- Closes a 50 mL conical centrifuge tube in two states: with a filter insert hanging in it, and without.
- All heights are from the tube's tip. Tube thread: 31.5, pitch 2, three starts, 105.5 to 112.5.
- Sealing faces: the insert's flange, 29.8 across, top at 119; or the tube's bare rim, 29.7 across, at 114.5.
- A foam disc, 31 × 1, makes the seal. The cap must hold it captive and squeeze it by 0.3.
- Turned by hand in wet gloves; closing takes about 600 N mm.
- Racks hold tubes 36 apart, all places filled. The rotor lid leaves 135 of height.
- 2 to 40 °C, wiped with 70% ethanol.
- Make 2 million a year.

One cap has to seal at two heights 4.5 mm apart, so its thread length matters most. With the liner squeezed on the flange, the cap's edge is at 105; on the bare rim it drops to 100.5. The thread zone runs from 1 to 12.5 mm above that edge and so reaches 113, which clears the top of the tube's thread by 0.5.

I mould it in HDPE, gated in the middle of the top, on a core that unscrews. HDPE is soft enough to strip off the core over the liner's ledge. That ledge is 30.2 mm across under a 31.2 mm pocket: the disc snaps in behind it, and the flange still passes.

Closing takes 600 / 17.4 = 34 N at the outside, so 80 ribs with flutes 0.3 mm deep give wet gloves a hold. They run along the mould's draw. The widest point is the 35.4 mm bead at the mouth, which leaves 0.6 mm between upright neighbours in a rack.

The part in FreeCAD (millimetres):

```python
"""Cap. Here z = 0 is its open edge, not the tube's tip: closed, that edge is 105 above the tip with the insert, 100.5 without."""

from math import radians, tan

import FreeCAD as App
import Part
from FreeCAD import Vector

thread_d = 31.5
thread_chamfer = 0.6
cap_h, cap_d, cap_round, cap_draft = 16, 34.8, 1.8, 0.6
lip_d, lip_h = 35.4, 1.1
ribs, flute_r, flute_depth = 80, 0.5, 0.3
ceiling_t = 1.3
liner_d = 31
liner_t = 1
ledge_d, ledge_h = 30.2, 0.4  # the liner snaps in behind this ledge
cap_thread_z0, cap_thread_z1 = 1, 12.5  # long enough to close the tube without the insert, with 0.5 to spare


def revolve_half(points, top_round):
    """Revolve a half profile of (radius, z) points around Z and round its top rim."""
    half = Part.Face(Part.makePolygon([Vector(x, 0, z) for x, z in points + points[:1]]))
    solid = half.revolve(Vector(0, 0, 0), Vector(0, 0, 1), 360)
    top = max(z for x, z in points)
    rim = [e for e in solid.Edges if abs(e.CenterOfMass.z - top) < 0.01 and isinstance(e.Curve, Part.Circle)]
    return solid.makeFillet(top_round, rim)


def cap_room():
    ceiling, bore = cap_h - ceiling_t, thread_d / 2
    ledge = ceiling - liner_t
    return revolve_half([(0, 0), (bore + thread_chamfer, 0), (bore, cap_thread_z0), (bore, cap_thread_z1),
                         (ledge_d / 2, ledge - ledge_h), (liner_d / 2 + 0.1, ledge), (liner_d / 2 + 0.1, ceiling), (0, ceiling)], 0.3)


narrowing = (cap_h - lip_h) * tan(radians(cap_draft))
cap = revolve_half([(0, 0), (lip_d / 2, 0), (lip_d / 2 - 0.05, lip_h / 2), (cap_d / 2, lip_h),
                    (cap_d / 2 - narrowing, cap_h), (0, cap_h)], cap_round)
cap = cap.cut(cap_room())

# flutes between the ribs
flute = Part.makeCone(flute_r, flute_r + narrowing, cap_h - lip_h,
                      Vector(cap_d / 2 + flute_r - flute_depth, 0, lip_h + 0.1))
cap = cap.cut([flute.rotated(Vector(0, 0, 0), Vector(0, 0, 1), i * 360 / ribs) for i in range(ribs)])

result = cap
Part.show(result)
```
